At the nose of a small quadcopter a camera must be held between two posts and protected in crashes. Datum: midway between the posts on the lower plate, x sideways, y aft, z up, in mm.

- Posts: 3.5 diameter at (±6.75, 0), 15 high up to the upper plate. The part slides on from above.
- Camera: lens face centred at (0, -2.5, 10.8), looking forward and 15 degrees up. Going back from it: barrel 7 diameter x 5, neck 8 diameter x 1.5, then a body 10 x 10 x 5 with wires at its back. It is pushed in from behind.
- Against an upright flat surface, the part must touch at least 2 ahead of the lens.
- Keep clear of propeller discs of 40 diameter at (±29.15, 8.8), and stay ahead of y = 10.
- 3,000 a year.

The part has to grip, give and spring back, so it is moulded in TPU. Two sleeves of 6.7 mm diameter run the full 15 mm of the posts, with 3.2 mm bores that grip by 0.3 mm. They clear the propeller discs by 0.7 mm. Their upper halves are cut back to the posts.

The lens barrel sits in a 6.7 mm seat, again 0.3 mm tight, which alone holds the camera. Behind it the cradle is open to the rear and above, with 0.2 mm of play on each side of the body, so the camera goes in from behind and its wires are free.

Two level slides form the tilted seat and meet inside it. The room for the neck therefore flares by the 15 degrees of tilt, or the rear slide would be trapped.

Two ribs, 1.5 mm thick and in line with the posts, reach 3.6 mm ahead of the lens. An arch under the lens and a window in the floor remove material.

The part in CadQuery (millimetres):

```python
"""Camera mount. Two sleeves on the front posts, a cradle for the camera between them, and two bumper ribs."""

import math
import cadquery as cq

POST_D = 3.5
POST_H = 15
POST_X = 6.75
POST_FRONT = -30.8
CAMERA_TILT, LENS_Y, LENS_H = 15, -33.3, 10.8
LENS_D, LENS_L = 7, 5
CAMERA_NECK_D, CAMERA_NECK_L, CAMERA_W, CAMERA_L = 8, 1.5, 10, 11.5
NECK_ROOM_R = CAMERA_NECK_D / 2 + 0.2  # it flares by the camera's tilt, so that a level slide leaves it
SLEEVE_R = 3.35
MOUNT_FRONT, MOUNT_REAR, MOUNT_HALF, MOUNT_FLOOR = -34.5, -22, 6.5, 2
BROW_HALF, BEZEL_H, BEZEL_CORNER = 4.6, 0.4, 2
SCOOP_X, SCOOP_H, SCOOP_ANGLE, SCOOP_GAP = 8.7, 9, 20, 2
ARCH = [(4, 0), (4, 3.1), (2.6, 5.3)]
RIB_T, RIB = 1.5, [(-33.5, 0, 0), (-36.6, 0, 0.8), (-37.9, 2.4, 1.2), (-34.5, 6.9, 0), (-33.5, 6.9, 0)]
FLOOR_WINDOW = [(3.8, -30), (3.8, -27.2), (2, -25)]
SOFT_GRIP = 0.3  # by which each seat in TPU is smaller than what it holds


def both_sides(half):
    """The corners of a half outline, followed by their images across the centre line."""
    return half + [(-x, *rest) for x, *rest in reversed(half) if x]


def polar(radius, angle):
    return radius * math.cos(math.radians(angle)), radius * math.sin(math.radians(angle))


def lens_plane():
    """The camera's frame in its mount: z looks out of the lens."""
    return cq.Plane(origin=(0, LENS_Y - POST_FRONT, LENS_H), xDir=(1, 0, 0), normal=(0, *polar(1, 180 - CAMERA_TILT)))


front, rear = MOUNT_FRONT - POST_FRONT, MOUNT_REAR - POST_FRONT
rib = (
    cq.Workplane("YZ", origin=(-RIB_T / 2, 0, 0))
    .polyline([(y - POST_FRONT, z) for y, z, _ in RIB])
    .close()
    .extrude(RIB_T)
)
for y, z, radius in RIB:
    if radius:
        rib = rib.edges(cq.selectors.NearestToPointSelector((0, y - POST_FRONT, z))).fillet(radius)

sleeves = cq.Workplane("XY").rarray(2 * POST_X, 1, 2, 1).circle(SLEEVE_R).extrude(POST_H)
mount = (
    cq.Workplane("YZ", origin=(-MOUNT_HALF, 0, 0))
    .polyline([(front, 0), (rear, 0), (rear, 2 * MOUNT_FLOOR), (SLEEVE_R + 1, POST_H), (0.7 - SLEEVE_R, POST_H), (front, RIB[-1][1])])
    .close()
    .extrude(2 * MOUNT_HALF)
    .union(sleeves)
    .union(rib.translate((POST_X, 0, 0)))
    .union(rib.translate((-POST_X, 0, 0)))
)

# the face round the lens leans back with the camera
mount = mount.cut(cq.Workplane(lens_plane()).rect(2 * BROW_HALF, POST_H).extrude(SLEEVE_R))

# raised bezel with cut corners
bezel = cq.Sketch().rect(2 * BROW_HALF, 2 * BROW_HALF).vertices().chamfer(BEZEL_CORNER)
mount = mount.union(cq.Workplane(lens_plane()).placeSketch(bezel).extrude(BEZEL_H))
mount = mount.cut(cq.Workplane("XY", origin=(0, 0, POST_H)).box(50, 50, 10, centered=(True, True, False)))

# seat of the lens barrel; behind it the cradle is open to the rear and above
mount = mount.cut(
    cq.Workplane(lens_plane()).workplane(offset=-LENS_L).circle((LENS_D - SOFT_GRIP) / 2).extrude(2 * LENS_L)
)
neck = cq.Solid.makeCone(
    NECK_ROOM_R + CAMERA_NECK_L * math.tan(math.radians(CAMERA_TILT)),
    NECK_ROOM_R,
    CAMERA_NECK_L,
    pnt=lens_plane().toWorldCoords((0, 0, -LENS_L - CAMERA_NECK_L)),
    dir=lens_plane().zDir,
)
mount = mount.cut(cq.Workplane(obj=neck))
mount = mount.cut(
    cq.Workplane(lens_plane())
    .workplane(offset=0.2 - LENS_L - CAMERA_NECK_L)
    .moveTo(0, POST_H / 2 - CAMERA_W / 2 - 0.2)
    .rect(CAMERA_W + 0.4, POST_H)
    .extrude(-CAMERA_L)
)

# arch under the lens and window under the camera
mount = mount.cut(
    cq.Workplane("XZ", origin=(0, front, 0)).polyline(both_sides(ARCH)).close().extrude(front - 1)
)
mount = mount.cut(
    cq.Workplane("XY")
    .polyline(both_sides([(x, y - POST_FRONT) for x, y in FLOOR_WINDOW]))
    .close()
    .extrude(LENS_H - 2)
)

# the upper halves of the sleeves are cut back to the posts
scoop_dir = (*polar(1, -SCOOP_ANGLE), 0)
gap = cq.Workplane(cq.Plane(origin=(POST_X, 0, SCOOP_H + 0.8), xDir=scoop_dir, normal=(0, 0, 1))).box(
    SLEEVE_R, SCOOP_GAP, POST_H, centered=(False, True, False)
)
scoop = (
    cq.Workplane(cq.Plane(origin=(SCOOP_X, 0, SCOOP_H), xDir=scoop_dir, normal=(*polar(1, -SCOOP_ANGLE - 90), 0)))
    .polyline([(0, 1.5), (2.5, -0.5), (2.5, POST_H), (0, POST_H)])
    .close()
    .extrude(SLEEVE_R + 0.5, both=True)
    .union(gap)
)
mount = mount.cut(scoop).cut(scoop.mirror("YZ"))
mount = mount.cut(
    cq.Workplane("XY").rarray(2 * POST_X, 1, 2, 1).circle((POST_D - SOFT_GRIP) / 2).extrude(POST_H)
)

result = mount
```
